This is the front half of a plug-in surge protector's case, the part people see and touch.

Datum: centre of the front panel's surface, z forward. The opening is 36.5 mm high and your place in the row is 59.5 wide. You rest on a carrier at z -1.6, which has pilots for ST2.2 screws at x ±25.5, y 0.

Inside is a board, 42.4 x 27.6, with its front at z -5; nothing else holds it down. Its tallest parts fill x -9.2 to 7.2, y ±11.9, up to z 12.8. Another reaches x -18 and z 7. A 3 mm lamp at (10, 5.5) ends at z 11.5 and must be seen through a press-in light pipe, 3 mm across and 4 long. The case's rear half, 45.4 x 30.5 outside with 1.2 mm walls, closes against your back for good.

Stay within z 20. A thumb may push with 100 N. Self-extinguishing; 20,000 a year.

Tall parts stand in front of the panel, so the cover is a flange with a hood, moulded in one piece of PC-ABS V0.

The hood is 40.5 x 31 mm and 16 high, with walls and roof 1.6 thick. That leaves about 1.6 mm over the tallest part. Its sides are drafted 1 degree and its front edge is bevelled 0.8 mm.

The flange is 59.3 x 35.9 and 1.6 thick. It fills the opening with 0.3 mm of play above and below, and passes a thumb's push straight to the carrier. Two countersunk holes at ±25.5 mm take the screws flush.

Behind the flange, two ribs 1.2 mm thick reach back to z -5. They press on the board's ends, so it can't lift when the pins are pushed home, and they locate the rear half with 0.3 mm of play a side.

The light pipe's hole is 2.96 mm across, a press fit that also closes the hood.

CAD program (OpenSCAD, mm):

```openscad
// Surge cover.

$fn = 96;

OPENING = 36.5;
PRESS = 0.04;
SURGE_W = 59.5;
SKIN = 1.6;
SLIDE = 0.3;
GAP = 0.2;
SEAM = 0.4;
DRAFT = 0.5;
RIB = 1.2;
ROOT_R = 0.4;
FACE_H = OPENING - 2 * SLIDE;
HOOD = [40.5, 31];
HOOD_H = 16;
HOOD_EDGE = 0.8;
HOOD_R = 1.5;
HOOD_DRAFT = 1;
SURGE_SCREW_X = 25.5;
LAMP_AT = [10, 5.5];
LAMP_D = 3;
SMALL_HEAD = 4.4;
SMALL_HOLE = 2.4;
COVER_SCREWS = [[-SURGE_SCREW_X, 0], [SURGE_SCREW_X, 0]];
BOARD = [42.4, 27.6];
BOARD_Z = -5;

HOLLOW = [HOOD[0] - 2 * SKIN, HOOD[1] - 2 * SKIN];

eps = 0.01;

// A block with corners of radius r; profile is the [radius, z] outline of a corner.
module corner_block(size, r, profile) {
    hull()
        for (x = [-1, 1], y = [-1, 1])
            translate([x * (size[0] / 2 - r), y * (size[1] / 2 - r), 0])
                rotate_extrude()
                    polygon(profile);
}

// The flange, which fills the opening.
module face_plate(width) {
    w = width - GAP;
    translate([0, 0, -SKIN])
        hull() {
            translate([-w / 2, -FACE_H / 2, 0])
                cube([w, FACE_H, SKIN - SEAM]);
            translate([-w / 2 + SEAM, -FACE_H / 2 + SEAM, 0])
                cube([w - 2 * SEAM, FACE_H - 2 * SEAM, SKIN]);
        }
}

module hood() {
    top_r = HOOD_R - HOOD_H * tan(HOOD_DRAFT);
    corner_block(HOOD, HOOD_R, [
        [0, -eps],
        [HOOD_R, -eps],
        [HOOD_R, 0],
        [top_r + HOOD_EDGE * sin(HOOD_DRAFT), HOOD_H - HOOD_EDGE * cos(HOOD_DRAFT)],
        [top_r - HOOD_EDGE, HOOD_H],
        [0, HOOD_H]
    ]);
}

module hollow() {
    r = 2 * ROOT_R;
    // centre of the fillet that is tangent to the drafted wall and the roof
    arc_x = r - HOOD_H * tan(HOOD_DRAFT) - ROOT_R * tan((90 - HOOD_DRAFT) / 2);
    arc_z = HOOD_H - ROOT_R;
    steps = 16;
    translate([0, 0, -SKIN])
        corner_block(HOLLOW, r, concat(
            [[0, -eps], [r, -eps], [r, 0]],
            [for (i = [0:steps])
                let (a = HOOD_DRAFT + (90 - HOOD_DRAFT) * i / steps)
                [arc_x + ROOT_R * cos(a), arc_z + ROOT_R * sin(a)]],
            [[0, HOOD_H]]
        ));
}

// two ribs locate the base and hold the board down
module ribs() {
    tip_r = ROOT_R - (-SKIN - BOARD_Z) * tan(DRAFT);
    for (side = [-1, 1])
        translate([side * (BOARD[0] - RIB) / 2, 0, 0])
            corner_block([RIB, BOARD[1]], ROOT_R, [
                [0, BOARD_Z],
                [tip_r, BOARD_Z],
                [ROOT_R, -SKIN],
                [ROOT_R, -SKIN + eps],
                [0, -SKIN + eps]
            ]);
}

module lamp_hole() {
    translate([LAMP_AT[0], LAMP_AT[1], HOOD_H - 2 * SKIN])
        cylinder(h = 2 * SKIN + eps, d = LAMP_D - PRESS);
}

module screw_hole() {
    translate([0, 0, -SKIN - 1])
        cylinder(h = SKIN + 1 + eps, d = SMALL_HOLE);
    // 90 degree countersink
    translate([0, 0, -SMALL_HEAD / 2])
        cylinder(h = SMALL_HEAD / 2 + eps, r1 = 0, r2 = SMALL_HEAD / 2 + eps);
}

module cover() {
    difference() {
        union() {
            face_plate(SURGE_W);
            hood();
            ribs();
        }
        hollow();
        lamp_hole();
        for (p = COVER_SCREWS)
            translate([p[0], p[1], 0])
                screw_hole();
    }
}

cover();
```
